A drone's box beam is cut at 45 degrees where its arm hinge is fitted, and beside the hinge fork a three-cornered opening is left. This part closes it against mud and spray. From the corner where the cut's plane meets the fork's flat side, the opening runs 51 mm along the cut, and the line of the fork's side runs 51 mm back into the beam, though the fork itself stops after 45.5 mm. The beam's wall joins those two ends at 45 degrees. The opening is 86 mm high between the beam's inner faces. On two corners of the aircraft it is the mirror image of the other two. There is no load beyond a washer's jet, but the sections vary by a few tenths. Plan on 16,000 a year.

The sections vary, so a rigid plug would either jam or leave a gap. I press it in EPDM, which gives a little and stands weather and water, and glue it to the fork's side. Pushed in along the fork, it wedges against the beam's wall, so a wider corner is no trouble. A taller one would be: a piece of 86 mm, the same as the opening, isn't squeezed, and a beam a few tenths taller is left with a gap of that size for the jet. So I make it 87 mm high. The beam squeezes it by 1 mm, and one that is 0.3 mm taller still squeezes it by 0.7 mm.

It is a right-angled prism with 51 mm legs, 87 mm high, that fills the corner. A solid block of rubber would be heavy and slow to cure, so it is hollowed from one end. That leaves walls of 2 to 3 mm and a floor of 2.3 mm. The pocket has half a degree of draft for its core.

The two legs are equal and the ends are flat, so the same piece turned upside down fits the mirrored corners. One mould serves all four. The upright edges are rounded to 3 mm.

The model, in build123d:

```python
"""Dust cover. Closes the sharp end of a beam's mitre beside the fork."""

import math
from build123d import *

MITRE_R = 304  # end of the beam
BEAM_Y = 200
BEAM_W = 100
BEAM_H = 90
FRAME_WALL = 2
BOND = 0.3  # play between the fork and each of the beam's inner faces, above and below; epoxy fills it
FORK_HALF = 38
TENON_H = BEAM_H - 2 * (FRAME_WALL + BOND)
SQUEEZE = 0.5  # at each end; the cover is drawn free, taller than the opening
CUT = Mode.SUBTRACT


def outline(corners):
    """A flat face through corners (x, y) or (x, y, radius)."""
    points = [Vector(*c[:2]) for c in corners]
    if sum(a.cross(b).Z for a, b in zip(points, points[1:] + points[:1])) < 0:
        return outline(corners[::-1])
    turns = []
    for k, (corner, p) in enumerate(zip(corners, points)):
        if len(corner) < 3 or not corner[2]:
            turns.append([p])
            continue
        back, on = (points[k - 1] - p).normalized(), (points[(k + 1) % len(points)] - p).normalized()
        half = math.acos(back.dot(on)) / 2
        reach = corner[2] / math.tan(half)
        turns.append([p + back * reach, p + (back + on).normalized() * (corner[2] / math.sin(half) - corner[2]), p + on * reach])
    edges = []
    for turn, following in zip(turns, turns[1:] + turns[:1]):
        if len(turn) == 3:
            edges.append(Edge.make_three_point_arc(*turn))
        if (following[0] - turn[-1]).length > 1e-6:
            edges.append(Edge.make_line(turn[-1], following[0]))
    return Face(Wire(edges))


def prism(face, z0, z1, draft=0, on=Plane.XY, mode=Mode.ADD):
    """Extrudes a face from height z0 to z1 over a plane; with draft it narrows toward z1."""
    solid = extrude(face, amount=abs(z1 - z0), dir=(0, 0, 1), taper=draft, mode=Mode.PRIVATE)
    add(on * Pos(0, 0, z0) * (solid if z1 > z0 else solid.mirror(Plane.XY)), mode=mode)


leg = MITRE_R - (BEAM_Y - BEAM_W / 2 + FRAME_WALL) * math.sqrt(2) - FORK_HALF
with BuildPart() as cover:
    prism(outline([(0, 0, 3), (0, leg, 3), (-leg, 0, 3)]), -TENON_H / 2 - BOND - SQUEEZE, TENON_H / 2 + BOND + SQUEEZE)
    prism(outline([(-2, 2, 2), (-2, leg - 5, 2), (5 - leg, 2, 2)]), TENON_H / 2 + BOND + SQUEEZE, 2 - TENON_H / 2 - SQUEEZE, 0.5, mode=CUT)

result = cover.part
```
